Design the fixed journal that a robot joint's rear bearing runs on.

It stands on a plate, 1.21 or 1.52 mm thick, screwed to a servo's back. The plate has a 5 mm hole on the joint's axis; behind it the servo has an M3 thread 6.5 mm deep.

- The bearing is an acetal disc with a 7 mm bore, reaching from 3.8 to 7.9 mm behind the servo's back.
- The disc is already in place when this part goes in, so the part and whatever holds it must pass through the bore from outside.
- Radial load 18 N, rocking up to 90° each way.
- Outdoors, dusty, no lubrication.
- Ninety a year, one kind for both plates.

Since it goes in last, through the bearing, nothing may be wider than 7 mm. The journal is 6.9 mm in diameter, and a pan head M3 screw (5.6 mm) through its 3.2 mm bore holds it down.

A 4.8 mm spigot centres it in the plate. The spigot is 1.1 mm long, shorter than the thinner plate, so the shoulder always clamps on metal and never on the servo's plastic.

The journal is 6.8 mm long. Its end then lies 8.0 or 8.3 mm behind the servo, just past the disc on either plate, and the screw head stays off the acetal. An M3 x 14 screw bites 5.7 to 6.0 mm of the 6.5 mm thread.

Stainless 303 cuts cleanly, doesn't rust in the field and gives acetal a smooth partner. Spigot, shoulder and journal are turned in one chucking. A 0.3 mm chamfer helps the spigot to find its hole; the same chamfer on the outer end only takes off the sharp edge.

The part in build123d (millimetres):

```python
"""Pivot bush. Journal of the idler (the acetal disc), put in through it from outside; its spigot centres it in the plate, and one screw into the servo's back holds it down. z = 0 is the shoulder, on the plate's outer face; the servo lies toward +z."""

from build123d import *

IDLER_BORE = 7
BUSH_D, BUSH_L, BUSH_BORE = IDLER_BORE - 0.1, 6.8, 3.2
SPIGOT_D = 4.8
SPIGOT_L = 1.1
LEAD_IN = 0.3
UP = (Align.CENTER, Align.CENTER, Align.MIN)
DOWN = (Align.CENTER, Align.CENTER, Align.MAX)

with BuildPart() as bush:
    Cylinder(BUSH_D / 2, BUSH_L, align=DOWN)
    Cylinder(SPIGOT_D / 2, SPIGOT_L, align=UP)
    chamfer(bush.edges().filter_by(GeomType.CIRCLE).group_by(Axis.Z)[0], LEAD_IN)
    chamfer(bush.edges().filter_by(GeomType.CIRCLE).group_by(Axis.Z)[-1], LEAD_IN)
    Hole(BUSH_BORE / 2)

result = bush.part
```
